This panel closes the front of a walking robot's electronics housing and carries its camera and display. Datum: middle of the opening's lower edge, on the front face; x to the viewer's right, z up, depth backward, mm.
- Opening: 75 wide, 32 high, upper corners cut by 3. The deck below sends up two 2.9 mm tapping screws at x ±33.5, 6 behind the front face.
- Camera: lens 9.5 across and 6 long, on an 11 x 11 x 2 sensor, centred at (-21, 18). Its ribbon leaves backward.
- Camera board: its front edge lies 2.75 behind the front face, from x -26 to -8, and needs support from below at z 26.6.
- Display frame: lies on the front face; two M3 screws from behind at (7, 22.5) and (25, 22.5). A plug 10.2 x 2.6 passes back at (16, 7.75).
- Indoor use, light handling loads. One is needed.

Nothing here carries much load, so a 2.5 mm PLA plate is enough, 0.2 mm smaller than the opening at the sides and the top. It is printed upright on its lower edge, where two blocks take the deck's screws from below.

The lens is longer than the plate is thick. A 19 mm wide block behind the plate brings the sensor's seat to 6.6 mm depth, so the lens ends level with the floor of a 0.6 mm recess in the front. Two small screws sit just outside the sensor, and their heads clamp its edges, so the sensor needs no holes. The block rises to z 26.4 and so also carries the front edge of the camera board. It ends at x -11.5, under 14.5 of the edge's 18 mm, but reaches 5.5 mm past the middle, so the board can't tip off it.

The display's plug gets a 12.2 x 5.6 mm slot, which leaves about 1 mm at each end and 1.5 mm above and below. The frame's two screws pass through 3.4 mm holes.

The part in build123d (millimetres):

```python
"""Front panel. Its front face lies at y = -98 and y runs backward, so depth is y + 98; x and z are as in the brief."""

from build123d import *

M3_CLEAR = 3.4
PILOT = 2.4
PILOT_DEPTH = 8.5
SMALL_PILOT = 1.8
SMALL_LENGTH = 6.5
PLAY = 0.2
EDGE = 1
HOUSING_W, HOUSING_L, HOUSING_H, HOUSING_WALL, HOUSING_CHAMFER = 79, 196, 34, 2, 4
PANEL_T, PANEL_SCREWS, PANEL_BLOCK = 2.5, [(-33.5, -92), (33.5, -92)], (7, 10)
CAMERA_AT, LENS_D, LENS_LENGTH, CAMERA_BASE = (-21, 18), 9.5, 6, (11, 11, 2)
CAMERA_SCREWS, CAMERA_BLOCK_W = [(-6.7, 3.5), (6.7, -3.5)], 19  # their heads clamp the sensor's edges
PANEL_RECESS_AT, PANEL_RECESS = (-20, 16), (26, 25, 0.6)
SCREEN_AT = (16, 22.5)
SCREEN_PLUG_AT = (0, -14.75)
SCREEN_SLOT = (12.2, 5.6)
FRAME_SCREWS = [(-9, 0), (9, 0)]
CAMERA_BOARD_AT = (-17, -75, 27.4)
CAMERA_MODULE = (18, 25.5, 0.8)
ON_BASE = (Align.CENTER, Align.CENTER, Align.MIN)
UP = (0, 0, 1)
DOWN = (0, 0, -1)
BACK = (0, 1, 0)
FRONT = (0, -1, 0)


def block(xs, ys, zs, mode=Mode.ADD):
    """A box between limits."""
    with Locations([(min(xs), min(ys), min(zs))]):
        Box(*(max(v) - min(v) for v in (xs, ys, zs)), align=Align.MIN, mode=mode)


def pads(points, size, mode=Mode.ADD):
    """Boxes that stand on the points."""
    with Locations(list(points)):
        Box(*size, align=ON_BASE, mode=mode)


def bosses(points, d, height, way=UP, mode=Mode.ADD):
    with Locations([Plane(tuple(p), z_dir=way).location for p in points]):
        Cylinder(d / 2, height, align=ON_BASE, mode=mode)


def drill(points, d, depth, way=DOWN):
    bosses(points, d, depth, way, Mode.SUBTRACT)


def level(points, z):
    return [(*tuple(p)[:2], z) for p in points]


def upright(points, y):
    return [(tuple(p)[0], y, tuple(p)[1]) for p in points]


def about(centre, points):
    return [(centre[0] + x, centre[1] + y) for x, y in points]


def span(middle, width):
    return middle - width / 2, middle + width / 2


def side(y):
    """The upright plane at y; it faces the front, toward -y."""
    return Plane.XZ.offset(-y)


def both_sides(half):
    return [*half, *[(-x, y) for x, y in reversed(half)]][::-1]


def housing_section(inset):
    half, top, corner = HOUSING_W / 2 - inset, HOUSING_H - inset, HOUSING_CHAMFER - inset / 2
    with BuildSketch() as section:
        Polygon(*both_sides([(half - corner, top), (half, top - corner), (half, 0)]), align=None)
    return section.sketch


front = -HOUSING_L / 2
with BuildPart() as panel:
    extrude(side(front) * housing_section(HOUSING_WALL + PLAY), -PANEL_T)
    pads(level(PANEL_SCREWS, 0), (PANEL_BLOCK[0], PANEL_BLOCK[0] + EDGE, PANEL_BLOCK[1]))
    drill(level(PANEL_SCREWS, 0), PILOT, PILOT_DEPTH, UP)
    with BuildSketch(side(front)):
        with Locations(PANEL_RECESS_AT):
            RectangleRounded(*PANEL_RECESS[:2], 2)
    extrude(amount=-PANEL_RECESS[2], taper=45, mode=Mode.SUBTRACT)
    # the camera's block; its top carries the front edge of the camera board
    block(span(CAMERA_AT[0], CAMERA_BLOCK_W), (front + PANEL_T, front + PANEL_RECESS[2] + LENS_LENGTH), (0, CAMERA_BOARD_AT[2] - CAMERA_MODULE[2] - PLAY))
    chamfer(panel.edges().filter_by(Axis.X).sort_by_distance((CAMERA_AT[0], front + LENS_LENGTH, CAMERA_BOARD_AT[2]))[0], EDGE)
    drill(upright([CAMERA_AT], front), LENS_D + PLAY, 2 * LENS_LENGTH, BACK)
    drill(upright(about(CAMERA_AT, CAMERA_SCREWS), front + PANEL_RECESS[2] + LENS_LENGTH), SMALL_PILOT, SMALL_LENGTH - CAMERA_BASE[2] + EDGE / 2, FRONT)
    drill(upright(about(SCREEN_AT, FRAME_SCREWS), front), M3_CLEAR, PANEL_T, BACK)
    (x, z), = about(SCREEN_AT, [SCREEN_PLUG_AT])
    block(span(x, SCREEN_SLOT[0]), (front, front + PANEL_T), span(z, SCREEN_SLOT[1]), Mode.SUBTRACT)

result = panel.part
```
